The tubular links of a lifting arm turn on 25 mm pins. Three of the joints use the same bearing housing, fixed into the link's tube.

- Each housing holds two sealed double-row ball bearings, 25 × 47 × 16 mm, with their outer faces 60 mm apart. A spacer 30 mm across lies between their inner rings.
- Two housings sit crosswise in a tube 70 mm deep and 50 mm wide, with 4 mm walls. The third closes the end of a 40 × 40 × 3 mm tube.
- The narrowest fork round a housing is 64 mm wide inside.
- Radial load: up to 12 kN, shared by both bearings.
- Both bearings must be in line after the link is finished.
- 180 a year.

A housing in a thin tube has to be joined all round, so it is an S355 tube section welded into the link. It is 60 mm long, equal to the bearings' outer faces. In the 50 mm wide tube it stands out 5 mm on each side for the weld, and it keeps 2 mm clear of each side of the fork.

The outside diameter of 58 mm is a compromise. It leaves a 5.5 mm wall round the bearings, and about 6 mm of the 70 mm deep tube above and below the hole.

Each end has a seat 16 mm deep. Between them the bore narrows to 41 mm, a 3 mm shoulder that stops the outer rings and clears the spacer. Welding would pull finished seats out of round and out of line, so they are bored afterwards, 0.02 mm under the bearings' size for a light press fit.

The part in CadQuery (millimetres):

```python
"""Hub."""

import cadquery as cq

SEAT = 47
HUB_SEAT_W = 16
SHOULDER = 41
LEAD_IN = 0.5
GRIP_FIT = 0.02
SEAT_BORE = SEAT - GRIP_FIT
HUB_D = 58
HUB_L = 60

result = (
    cq.Workplane("XY")
    .cylinder(HUB_L, HUB_D / 2)
    .faces(">Z")
    .workplane()
    .cboreHole(SHOULDER, SEAT_BORE, HUB_SEAT_W)
    .faces("<Z")
    .workplane()
    .hole(SEAT_BORE, HUB_SEAT_W)
    .faces("<Z or >Z")
    .edges()
    .chamfer(LEAD_IN)
)
```
